A hose arm's main pivot has to slip under the hand at about 30 N m and hold when let go. Design its friction lining.

An aluminium tongue, 20 mm thick with a 90 mm round head, turns between two steel cheeks whose heads are also 90 mm. The gap on each side of the tongue is 2.5 mm, and one lining fills each gap, so we need 1,600 a year. The lining must stay with its cheek. From the pivot's centre: the pivot bolt is 12 mm, and an 8 mm stop bolt passes through both cheeks 36 mm out. The bolt runs in a notch in the tongue's head, which is cut back there to a radius of 31.4 mm over 103°. The clamping springs can give up to 2 kN. The joint swings through 90°, many times a day, in warm air with some fume, and must not need grease.

Dry slip with a steady feel suggests phenolic laminate, cut from 2.5 mm sheet to fill the gap and bonded to the cheek.

The shape is a ring, 90 mm outside and 46 mm inside. With material only far from the pivot, its mean friction radius is 34.3 mm, leaving out the tongue's notch, where nothing rubs. A disc that filled the head down to the bolt would have 29 mm and need 18% more clamping for the same grip. At an assumed friction of 0.26, two faces give 30 N m with 30 / (2 x 0.26 x 0.0343) = 1,680 N, inside the springs' 2 kN. The pressure stays below 0.5 MPa, which is gentle on the lining.

An 8.3 mm hole lets the stop bolt through, and the bolt then keys the ring if the bond ever fails. At least 4.8 mm of material remains round that hole, nearly twice the thickness.

CAD program (OpenSCAD, mm):

```openscad
// Shoulder disc.

$fn = 96;

disc_t = 2.5;
shoulder_disc = 90;
shoulder_bore = 46;
shoulder_stop = 36;
stop_d = 8;
eps = 0.01;

module ring(outer, bore, thickness) {
    linear_extrude(thickness)
        difference() {
            circle(d = outer);
            circle(d = bore);
        }
}

difference() {
    ring(shoulder_disc, shoulder_bore, disc_t);
    translate([shoulder_stop, 0, -eps])
        cylinder(d = stop_d + 0.3, h = disc_t + 2 * eps);
}
```
